A spraying drone's electronics bay needs a roof that also braces its arms. Datum: roof centre, x toward the tail, mm.
- Four arm roots on the 45° diagonals, M4 screws at radius 143 and 183, 20 each side. Each pushes inward with 1.7 kN. Arm sockets start at radius 196.
- M3 posts: (±176, ±45), (±45, ±176), (±132, ±55).
- These pass in and out from above: power board with sockets, 76 x 124 at (62, 0); controller, 72 x 46 at (-24, 0); radio, 34 x 56 at (-88, 0).
- A hatch 248 x 160 covers them, on M3 rivet nuts for 5 mm holes: x = 0, ±58.5, ±117 at y = ±73, and (±117, 0).
- Tank screws below, heads 9.5 across, at x = -37, 0, 37, y = ±119, must be reachable with the roof on.
- M5 mast stud at (22, -108); grommet for a 10 mm hole at (44, -102).
- 200 a year, rinsed daily.

The electronics decide the opening. They span 205 mm by 124 mm, so I cut a window of 220 x 132 mm with 8 mm corners. That leaves 4 mm beside the board's sockets and still 4.5 mm of metal between the window and the rivet-nut holes.

The arms push in the plane of the sheet. Spread over four M4 screws, 1.7 kN is about 430 N each, or 72 MPa on a 1.5 mm edge, so 1.5 mm 6061-T6 is enough. Between the window's long sides and the edge of the plate there remain 124 mm of sheet to carry the push round.

The outline is an octagon of 380 mm across flats, 6 mm inside the arm sockets. Over each tank screw is an 11 mm hole, wide enough for the head, to be closed with a rubber plug. Everything is one laser-cut profile without bends, anodised afterwards.

The part in CadQuery (millimetres):

```python
"""Upper plate."""

from math import cos, radians, sin
import cadquery as cq

FRAME_APOTHEM, FRAME_CORNER = 190, 10  # regular octagon
PLATE_T = 1.5
RIM_POSTS = [(sx * a, sy * b) for a, b in ((176, 45), (45, 176)) for sx in (1, -1) for sy in (1, -1)]
INNER_POSTS = [(sx * 132, sy * 55) for sx in (1, -1) for sy in (1, -1)]
ALL_POSTS = RIM_POSTS + INNER_POSTS
HATCH_L, HATCH_W, HATCH_LAP = 248, 160, 14
HATCH_SCREWS = [((HATCH_L - HATCH_LAP) * kx / 4, (HATCH_W - HATCH_LAP) * ky / 2) for kx in range(-2, 3) for ky in (-1, 0, 1) if ky or abs(kx) == 2]
NUT_HOLE = 5
ACCESS_HOLE = 11  # over each of the tank's screws
SMALL_HOLE = 10
ANTENNA_WAY = (44, -102)
MAST_AT = (22, -108)
ARM_ANGLES = (-45, 45, 135, 225)
ROOT_SCREW_R = 163
ROOT_SCREW_PITCH = 40
STEP_Y = 119
TANK_NUT_X = (-37, 0, 37)
TANK_NUTS = [(x, sy * STEP_Y) for x in TANK_NUT_X for sy in (1, -1)]


def spin(x, y, angle):
    a = radians(angle)
    return x * cos(a) - y * sin(a), x * sin(a) + y * cos(a)


ROOT_HOLES = [(ROOT_SCREW_R + du * ROOT_SCREW_PITCH / 2, dv * ROOT_SCREW_PITCH / 2) for du in (-1, 1) for dv in (-1, 1)]
ROOT_SCREWS = [spin(u, v, a) for a in ARM_ANGLES for u, v in ROOT_HOLES]
UPPER_HOLES = {4.5: ROOT_SCREWS, 3.4: ALL_POSTS, NUT_HOLE: HATCH_SCREWS, 5.5: [MAST_AT], SMALL_HOLE: [ANTENNA_WAY], ACCESS_HOLE: TANK_NUTS}


def frame_plate(holes):
    plate = (
        cq.Workplane("XY")
        .polygon(8, 2 * FRAME_APOTHEM, circumscribed=True)
        .extrude(PLATE_T)
        .edges("|Z")
        .fillet(FRAME_CORNER)
    )
    for d, places in holes.items():
        plate = plate.cut(cq.Workplane("XY").pushPoints(places).circle(d / 2).extrude(PLATE_T))
    return plate


def hatch_opening():
    return (
        cq.Workplane("XY")
        .rect(HATCH_L - 2 * HATCH_LAP, HATCH_W - 2 * HATCH_LAP)
        .extrude(PLATE_T)
        .edges("|Z")
        .fillet(8)
    )


result = frame_plate(UPPER_HOLES).cut(hatch_opening())
```
